- Drives a 06B-1 roller chain (pitch 9.525, roller 6.35, 5.72 between inner plates, plates 8.26 high) from a gearmotor in a tracked mover.
- Distances run from the gearbox's face. The shaft is 15 k5, with a shoulder of 18 diameter at 3.5. A bearing stands at 22.5; its inner ring is 19 outside, and only that ring may be touched.
- The key is 5 wide, lies from 4 to 22, and its top is 9.5 from the axis.
- The chain's middle runs at 13.5.
- 13 teeth, for the ratio to the wheel.
- Torque 18 N m, 36 N m at the peak, in both directions.
- No axial force may reach the gearbox during assembly.
- Grit and damp get in. 4,000 a year.

At 36 N m the key presses with 36 / 0.0075 = 4.8 kN on about 2.1 x 13 mm, or 175 MPa. C45 bears that. The piece is turned from bar, its teeth are milled, the keyway is broached, and it is blackened.

The room between shoulder and bearing is 19.0. The sprocket is 18.7 long, so 0.3 of end room keeps the bearing's mounting from pushing on the shaft. A nose of 19 diameter, 1 high, meets the inner ring alone.

The bore is 15 F7, which is 15.016 to 15.034, and is drawn at the middle, 15.025. A k5 shaft measures 15.001 to 15.009, so a sprocket with a bore of 15.00 would have to be driven on, against the gearbox. This one slides on by hand, with 0.007 to 0.033 of play.

The hub is 28 across, because the chain's plates come down to a radius of 15.2. That leaves 4.2 of steel over the keyway. The teeth are 5 wide for the 5.72 gap, and their tips are thinned by 1.1 on each side to enter the links.

CAD program (build123d, mm):

```python
"""Motor sprocket. z = 0 is the teeth's side toward the gearbox, 11 from the gearbox's face; z points away from the gearbox."""

import math
from build123d import *

LEAD_IN = 0.5
HUB_X = 66.5
HUB_L = 127.5
CHAIN_PITCH = 9.525
CHAIN_ROLLER = 6.35
SMALL_TEETH = 13
SPROCKET_T = 5
SPROCKET_X = HUB_X + HUB_L
MOTOR_X = 183
SHAFT_D = 15
SHAFT_SHOULDER = (18, 3.5)
OUTBOARD_RACE = 19
KEY_W = 5
KEYWAY_TOP = SHAFT_D / 2 + 2.3
PINION_L = 11.2
PINION_BORE = SHAFT_D + 0.025  # the middle of F7: it slides onto the k5 shaft by hand
PINION_HUB = 28
PINION_NOSE = 1
PINION_BACK = SPROCKET_X - MOTOR_X - SHAFT_SHOULDER[1]
TOOTH_SEAT, TOOTH_OVER, TOOTH_WRAP = CHAIN_ROLLER / 2 + 0.12, 1.9, 66
TOOTH_RELIEF = TOOTH_OVER * math.tan(math.radians(30))  # the tips are thinned to enter the links


def polar(r, degrees):
    return Vector(r, 0).rotate(Axis.Z, degrees)


def turned(profile):
    """A solid of revolution about z from (radius, z) corners."""
    with BuildPart() as solid:
        with BuildSketch(Plane.XZ):
            with BuildLine():
                Polyline(*profile, close=True)
            make_face()
        revolve(axis=Axis.Z)
    return solid.part


def pitch_radius(teeth):
    return CHAIN_PITCH / 2 / math.sin(math.pi / teeth)


def sprocket_outline(teeth, phase=0):
    """Teeth for an ISO 606 chain: a roller's seat between two straight flanks"""
    p, seat, step = pitch_radius(teeth), TOOTH_SEAT, 360 / teeth
    with BuildSketch() as sprocket:
        with BuildLine():
            for k in range(teeth):
                a = phase + k * step
                here, there = polar(p, a), polar(p, a + step)
                root = [here + polar(seat, a + 180 + way * TOOTH_WRAP) for way in (1, 0, -1)]
                tips = [polar(p + TOOTH_OVER, a + step / 2 + way * math.degrees(0.7 / p)) for way in (-1, 1)]
                ThreePointArc(*root)
                Polyline(root[2], *tips, there + polar(seat, a + step + 180 + TOOTH_WRAP))
        make_face()
    return sprocket.sketch


def tooth_blank(teeth):
    """The rim that the teeth are cut from, thinned on both sides beyond the pitch circle."""
    p = pitch_radius(teeth)
    return [(p, 0), (p + TOOTH_OVER, TOOTH_RELIEF), (p + TOOTH_OVER, SPROCKET_T - TOOTH_RELIEF), (p, SPROCKET_T)]


def pinion_profile():
    """Its nose touches the outboard bearing's inner ring only."""
    hub, bore, nose, face, c = PINION_HUB / 2, PINION_BORE / 2, OUTBOARD_RACE / 2, PINION_L - PINION_NOSE, LEAD_IN
    return [(bore + c, -PINION_BACK), (hub - c, -PINION_BACK), (hub, c - PINION_BACK), (hub, 0), *tooth_blank(SMALL_TEETH), (hub, SPROCKET_T), (hub, face - c), (hub - c, face),
            (nose, face), (nose, PINION_L), (bore + c, PINION_L), (bore, PINION_L - c), (bore, c - PINION_BACK)]


with BuildPart() as sprocket:
    add(turned(pinion_profile()))
    extrude(sprocket_outline(SMALL_TEETH), amount=2 * PINION_L, both=True, mode=Mode.INTERSECT)
    Box(KEYWAY_TOP, KEY_W, 2 * PINION_L, align=(Align.MIN, Align.CENTER, Align.CENTER), mode=Mode.SUBTRACT)

result = sprocket.part
```
